A phone clamp is a hollow bar, 58 x 32 mm, split in the plane of its four jaw rods. You design the rear half. Heights are from that plane toward the back, positions from the bar's centre.

- Front half: same outline. Two 4.8 mm screw bosses at x = ±18 stand 1.5 mm over the plane (2.2 mm screws, from behind). A central 11 mm boss reaches 3.5 mm, and its 8 mm brass insert 4.9 mm.
- Rods run along x at y = ±7.5 and ±12. Two leave the +x end, at y = 7.5 and -12, and two the other end, at y = -7.5 and 12. Their 4.6 mm heads slide inside, each in the half of the bar away from its rod's end wall, and must stop 3 mm from the centre. A 3.2 mm spring round each rod must pass the stops. Round eyes of the front half, 4.8 mm across, fill the end walls where the rods leave.
- Behind: an arm, 5.6 to 11 mm back, with a slot 11.2 mm wide. At its top the slot opens into a 14.6 mm eye, in which the bar is turned a quarter to change the phone's format. A 1/4-20 screw with a knob passes through the slot and bears on the arm's rear. A rubber disc, 26 mm across and 1 mm thick with a 15 mm hole, goes between.

The bar must not turn in the slot under 0.07 N m from an off-centre phone. 100,000 a year.

The keying to the arm is moulded on, so no extra part is needed: a square spigot, 11 mm wide with 1.5 mm corners, fits the 11.2 mm slot and, 14.3 mm across its corners, turns in the eye. 0.07 N m puts only some 9 N on its 8 mm flats. It ends 0.6 mm short of the arm's rear, so the knob clamps the arm and not the spigot.

The disc lies in a recess 0.4 mm deep and stands 0.6 mm proud, so rubber meets the arm before plastic does.

The half is 5 mm deep in ABS, with a 1.5 mm back wall, 1.1 mm under the disc, and 2.5 mm ends. Inside, rails keep each rod's head in its lane, and cross ribs 3 mm from the centre stop the heads. The middle is cut away for the insert's boss.

Notches in the ends fit over the front half's eyes. Two sockets fit over its screw bosses and locate the halves, and the screws' heads are sunk in wells. Everything draws front to back, without slides.

CAD program (CadQuery, mm):

```python
"""Bar cover."""

import math
import cadquery as cq

DRAFT = 1
FINE_DRAFT = 0.7  # ribs, bosses and bores
RIB = 1.1
LEAD_IN = 0.4
SMALL_CLEAR = 2.4
BOSS_D = 5.4
INSERT_D = 8
FOOT_FRONT_Y = -12.7
ARM_FRONT_Y = 13
ARM_BACK_Y = 18.4
LIP_T = 1.9
SPIGOT = 11
SPIGOT_ROUND = 1.5
DISC_D = 26
DISC_T = 1
CRADLE = 13.2  # room in front of the bar: a phone of 13 mm with its case
BAR_L, BAR_W, BAR_HALF_T, BAR_WALL, BAR_END, BAR_ROUND = 58, 32, 5, 1.5, 2.5, 2
BAR_FRONT_Y = FOOT_FRONT_Y + LIP_T + CRADLE
CLAMP_Y = BAR_FRONT_Y + BAR_HALF_T  # the plane of the rods, where the bar's halves meet
BAR_SCREW_X = 18
BAR_SCREW_SEAT = 3.1
BAR_SPIGOT = 1.5
ROD_HEAD_D = 4.6
ROD_PLAY = 0.3
ROD_LANES = (12, -7.5)
ROD_EYE_D = 4.8
RAIL_TOP, STOP_TOP, STOP_NOTCH = 1.5, 0.8, 3.9
STOP_X = 3


def tan(degrees):
    return math.tan(math.radians(degrees))


def peg(diameter, start, end, draft=FINE_DRAFT):
    """A round boss or core pin on z that narrows from start to end."""
    end_radius = diameter / 2 - abs(end - start) * tan(draft)
    return (
        cq.Workplane("XZ")
        .polyline([(0, start), (diameter / 2, start), (end_radius, end), (0, end)])
        .close()
        .revolve(360, (0, 0, 0), (0, 1, 0))
    )


def blade(length, width, start, end, draft=FINE_DRAFT):
    """A rib or a rectangular pocket on z that narrows from start to end."""
    plane = cq.Plane(origin=(0, 0, start), xDir=(1, 0, 0), normal=(0, 0, end - start))
    return cq.Workplane(plane).rect(length, width).extrude(abs(end - start), taper=draft)


LANES = [side * lane for lane in ROD_LANES for side in (-1, 1)]


def bar_half():
    """What the two halves of the bar share, along z from the plane of the rods."""
    floor, pitch = BAR_HALF_T - BAR_WALL, sum(ROD_LANES)
    inner = (BAR_L - 2 * BAR_END, BAR_W - 2 * BAR_WALL)

    ribs = cq.Workplane()
    rail = blade(inner[0] + 1, RIB + 0.1, floor, RAIL_TOP)
    for y in sorted({lane + side * pitch / 2 for lane in LANES for side in (-1, 1)}):  # rails that keep each head in its lane
        ribs = ribs.add(rail.translate((0, y, 0)))
    ribs = ribs.combine()
    stop = blade(RIB, inner[1] + 1, floor, STOP_TOP)
    for side in (-1, 1):  # stops that the springs pass and the heads meet
        ribs = ribs.union(stop.translate((side * (STOP_X - RIB / 2), 0, 0)))
    for lane in LANES:
        ribs = ribs.cut(
            cq.Workplane("YZ", origin=(0, lane, 0)).circle(STOP_NOTCH / 2).extrude(STOP_X, both=True)
        )
        for side in (-1, 1):
            ribs = ribs.cut(
                cq.Workplane("YZ", origin=(side * STOP_X, lane, 0))
                .circle((ROD_HEAD_D + ROD_PLAY) / 2)
                .extrude(side * (BAR_L / 2 - STOP_X))
            )

    return (
        blade(BAR_L, BAR_W, 0, BAR_HALF_T, DRAFT)
        .faces(">Z")
        .edges("|X")
        .fillet(BAR_ROUND)
        .cut(blade(*inner, 0, floor, FINE_DRAFT))
        .union(ribs)
    )


def make_bar_cover():
    """The rear half with the square spigot; sockets locate it on the bar's bosses."""
    floor, seat, end = BAR_HALF_T - BAR_WALL, ARM_FRONT_Y - DISC_T - CLAMP_Y, ARM_BACK_Y - 0.6 - CLAMP_Y
    cover = bar_half()
    for side in (-1, 1):  # where the rods leave, two in each end
        cover = cover.cut(
            cq.Workplane("YZ", origin=(side * (BAR_L - BAR_END) / 2, 0, 0))
            .pushPoints([(-side * lane, 0) for lane in ROD_LANES])
            .circle((ROD_EYE_D + 0.1) / 2)
            .extrude(BAR_END / 2 + 0.1, both=True)
        )
    cover = cover.cut(peg(DISC_D + 0.3, BAR_HALF_T, seat, 0))

    spigot = (
        cq.Workplane("XY", origin=(0, 0, seat))
        .placeSketch(cq.Sketch().rect(SPIGOT, SPIGOT).vertices().fillet(SPIGOT_ROUND))
        .extrude(end - seat, taper=FINE_DRAFT)
        .faces(">Z")
        .edges()
        .chamfer(LEAD_IN)
    )
    cover = (
        cover.union(spigot)
        .cut(cq.Workplane().box(2 * STOP_X + 0.6, INSERT_D + 3.8, floor, centered=(True, True, False)))  # room for the boss of the insert
        .cut(peg(INSERT_D + 0.3, floor, end))
    )

    for x in (-BAR_SCREW_X, BAR_SCREW_X):
        screw = cq.Workplane("XY", origin=(x, 0, 0))
        cover = (
            cover.union(peg(BOSS_D + 1.8, floor, 0.6).translate((x, 0, 0)))
            .cut(screw.circle(BOSS_D / 2 - 0.25).extrude(BAR_SPIGOT))
            .cut(screw.circle(SMALL_CLEAR / 2).extrude(BAR_HALF_T))
            .cut(peg(4.8, BAR_HALF_T, BAR_SCREW_SEAT).translate((x, 0, 0)))
        )
    return cover


result = make_bar_cover()
```
